- Closes the digit drive of a prosthetic hand and carries the outer ends of three shafts.
- Datum: the finger pivot, on the frame's joint face. X runs to the back of the hand, Z to the finger tips.
- Shafts, 5 mm: fingers (0, 0), running on into the index finger, pinion (−12, −15), thumb (−40, −16.5). Each turns in a flanged bush for a 7 mm seat: 4 mm long, flange 10 × 1 mm, facing the frame.
- Frame: 2.5 mm dowels at (−21.5, −36) and (−2, −24); M2.5 threads at (−2.5, −36), (4.5, −20.5) and (−22, −24).
- The index finger sweeps past 4.2 mm outside the joint face. Inside it, the fingers' gear sector and the thumb turn 0.2 mm away, the pinion's teeth 0.1 mm.
- A 7.5 mm sleeve crosses the plate on a 10.5 mm radius about the finger pivot. It moves from 151° (shut) to 97° (open), counted from X toward Z. The plate must stop it at 97°, against up to 260 N.
- Pinion bearing load: about 500 N.
- 1,000 a year, under a soft skin.

The finger leaves 4.2 mm, so the plate is 4 mm thick and everything in it must end flush, but for the finger shaft and the sleeve. The bush flanges sink into 10.2 mm counterbores, 1 mm deep, and the screws are countersunk from outside.

At 500 N the pinion's bush carries about 500 / (5 × 4) = 25 MPa. The aluminium only has to keep the three seats in place. 7075 does that at low weight, and milling puts seats, dowel holes and outline in one part program.

The two dowel holes are 2.52 mm, so the plate slips over pins held in the frame and the shafts line up before the screws are tightened.

The sleeve gets an arc-shaped way. It clears the pivot's boss by 0.75 mm, but the plate by only 0.29 mm just before the stop, because the way is struck on a radius of 10.96 mm and not 10.5 mm. That is still well over the play in a bush. At its open end a horn rises beside the finger pivot, and the way's end forms a shallow cradle in it. The sleeve touches only there, at 97°, so the opening stop needs no extra piece.

Sharp edges could cut the skin as it is pulled over them, so the outline's edges on the outer face are broken by 0.3 mm. That takes in the cradle. The sleeve's own chamfer costs another 0.1 mm at the joint face, so the sleeve still bears on 3.6 of the plate's 4 mm.

The part in build123d (millimetres):

```python
"""Standard side plate, drawn where it stands in the hand.

The finger pivot is at x = 12, z = 98.5. The joint face is at y = -14.5, the outer face at y = -18.5.
Values named SHORT belong to a sister plate for a shorter hand and do not shape this one.
"""

import math
from build123d import *

LEAD_IN = 0.3
DOWEL_D = 2.5
PLATE_TOP = 49
FINGER_AT, PINION_AT, THUMB_AT = (12, 98.5), (0, 83.5), (-28, 82)
SHORT_SHIFT = (2.5, 0.5)
SHUT, WIDE = -6, 48  # the fingers' range
SIDE_OUT = -18.5
SPLIT = -14.5
CRANK = 10.5
FINGER_CRANK_ANGLE = 145
BUSH_D = 7
BUSH_FLANGE = 10
BUSH_FLANGE_T = 1
FLANGE_ROOM = BUSH_FLANGE + 0.2
SLEEVE_D = 7.5


def polar(radius, angle, centre=(0, 0)):
    return centre[0] + radius * math.cos(math.radians(angle)), centre[1] + radius * math.sin(math.radians(angle))


def heading(a, b):
    return math.degrees(math.atan2(b[1] - a[1], b[0] - a[0]))


FRAME_TOP = [(16.8, 78.3, 3.9), (*FINGER_AT, 6), (2, 90.5, -6), (*THUMB_AT, 6)]
STOP_HORN, CRADLE_EASE = (8.5, 67, 2.2), 0.75  # distance, direction and radius of the side plate's horn, on which the fingers end their opening
STANDARD_SIDE_OUTLINE = [(-9.5, 62.5, 4), (9.5, 62.5, 4), *FRAME_TOP, (-24, 70, -6)]
STANDARD_SIDE_SCREWS, STANDARD_DOWELS = [(9.5, 62.5), (16.5, 78), (-10, 74.5)], [(-9.5, 62.5), (10, 74.5)]


def shifted(*spots):
    """Places of the standard hand's frame, moved to the short hand's."""
    return [(x + SHORT_SHIFT[0], z + SHORT_SHIFT[1], *rest) for x, z, *rest in spots]


SHORT_FINGER_AT, SHORT_PINION_AT, SHORT_THUMB_AT = shifted(FINGER_AT, PINION_AT, THUMB_AT)
SHORT_BACK = 21
SHORT_SIDE_OUTLINE = [(-20, PLATE_TOP + 0.3, -8), (19.5, PLATE_TOP + 0.3, -6), (SHORT_BACK, 68, -10), *shifted(*FRAME_TOP), (-23, 69.5, -5)]
SHORT_SIDE_SCREWS, SHORT_DOWELS = [(9.5, 53), (19.2, 78.8), (-5.3, 76.9)], [(-3, 53.5), (14.3, 78.9)]


def chamfered(profile):
    """A profile's corners as (diameter, z), with its chamfers cut."""
    points = []
    for before, (d, z, *cut), after in zip([profile[-1], *profile], profile, [*profile[1:], profile[0]]):
        for other in (before, after) if cut else ():
            share = cut[0] / math.hypot((other[0] - d) / 2, other[1] - z)
            points.append((d + (other[0] - d) * share, z + (other[1] - z) * share))
        points += [] if cut else [(d, z)]
    return points


def half_section(profile):
    with BuildSketch(Plane.XZ) as section:
        Polygon(*[(d / 2, z) for d, z in chamfered(profile)], align=None)
    return section.sketch


def outline(corners):
    """The flat shape inside an outline of bosses and rounded corners."""
    corners = [(*c, 0)[:3] for c in corners]
    ways = [heading(a, b) + math.degrees(math.asin((max(a[2], 0) - max(b[2], 0)) / math.dist(a[:2], b[:2]))) for a, b in zip(corners, corners[1:] + corners[:1])]
    arcs = []
    for (x, y, r), come, go in zip(corners, ways[-1:] + ways, ways):
        turn = (go - come) % 360 if r > 0 else (go - come + 180) % 360 - 180
        radius = math.copysign(r, turn)
        centre = (x, y) if r >= 0 else polar(radius / math.cos(math.radians(turn / 2)), come + turn / 2 + 90, (x, y))
        arcs.append([polar(radius, come + turn * share - 90, centre) for share in (0, 0.5, 1)])
    with BuildSketch() as shape:
        with BuildLine():
            for arc, following in zip(arcs, arcs[1:] + arcs[:1]):
                if math.dist(arc[0], arc[2]) > 1e-6:
                    ThreePointArc(*arc)
                Line(arc[2], following[0])
        make_face()
    return shape.sketch


def at_y(y):
    """The plane of x and z at y; it faces the thumb side, so that a negative amount runs toward +y."""
    return Plane.XZ.offset(-y)


def hole(at, way, *steps):
    """The room of a stepped hole from a point along a direction; each step is (diameter, depth) or (diameter, depth, diameter at that depth)."""
    profile, depth = [(0, 0)], 0
    for d, to, *narrow in steps:
        profile += [(d, depth), (*(narrow or [d]), to)]
        depth = to
    profile = [p for p, q in zip(profile, [*profile[1:], (0, depth)]) if p != q] + [(0, depth)]
    with BuildPart() as room:
        revolve(Plane(at, z_dir=way) * half_section(profile), Axis(at, way))
    return room.part


def seat(at, way, d, depth):
    """A bore with a lead-in."""
    return hole(at, way, (d + 2 * LEAD_IN, LEAD_IN, d), (d, depth))


def sunk_seat(at, way, room, sunk, d, depth):
    """A bore with a lead-in, under a counterbore for a flange or collar."""
    return hole(at, way, (room, sunk), (d + 2 * LEAD_IN, sunk + LEAD_IN, d), (d, depth))


def countersunk(at, way, d, depth):
    """The hole of an ISO 10642 screw."""
    return hole(at, way, (2.24 * d, (2.24 * d - CLEAR[d]) / 2, CLEAR[d]), (CLEAR[d], depth))


CLEAR = {1.6: 1.8, 2: 2.4, 2.5: 2.9, 3: 3.4}
ULNAR = (0, 1, 0)
RADIAL = (0, -1, 0)


def pivots(short):
    return (SHORT_FINGER_AT, SHORT_PINION_AT, SHORT_THUMB_AT) if short else (FINGER_AT, PINION_AT, THUMB_AT)


def sleeve_way():
    """What the index sleeve sweeps about the fingers' pivot, eased all along; only at the horn does it touch."""
    stop = polar(CRANK, FINGER_CRANK_ANGLE - WIDE)
    end = polar(-CRADLE_EASE, heading(stop, polar(*STOP_HORN[:2])), stop)
    with BuildSketch() as way:
        SlotArc(Edge.make_circle(math.hypot(*end), start_angle=heading((0, 0), end), end_angle=FINGER_CRANK_ANGLE - SHUT), SLEEVE_D + 2 * CRADLE_EASE)
    return way.sketch


short = False

finger, pinion, thumb = pivots(short)
with BuildPart() as plate:
    with BuildSketch(at_y(SPLIT)):
        add(outline(SHORT_SIDE_OUTLINE if short else STANDARD_SIDE_OUTLINE))
        add(outline([(*finger, CRANK - SLEEVE_D / 2 - 0.8), (*polar(*STOP_HORN[:2], finger), STOP_HORN[2])]))
        with Locations(finger):
            add(sleeve_way(), mode=Mode.SUBTRACT)
    extrude(amount=SPLIT - SIDE_OUT)
    chamfer(plate.edges().group_by(Axis.Y)[0], LEAD_IN)  # the skin is pulled over the outer face's edges
    for x, z in (finger, pinion, thumb):
        add(sunk_seat((x, SPLIT, z), RADIAL, FLANGE_ROOM, BUSH_FLANGE_T, BUSH_D, 5), mode=Mode.SUBTRACT)
    for x, z in SHORT_DOWELS if short else STANDARD_DOWELS:
        add(seat((x, SPLIT, z), RADIAL, DOWEL_D + 0.02, 5), mode=Mode.SUBTRACT)
    for x, z in SHORT_SIDE_SCREWS if short else STANDARD_SIDE_SCREWS:
        add(countersunk((x, SIDE_OUT, z), ULNAR, 2.5, 5), mode=Mode.SUBTRACT)

result = plate.part
```
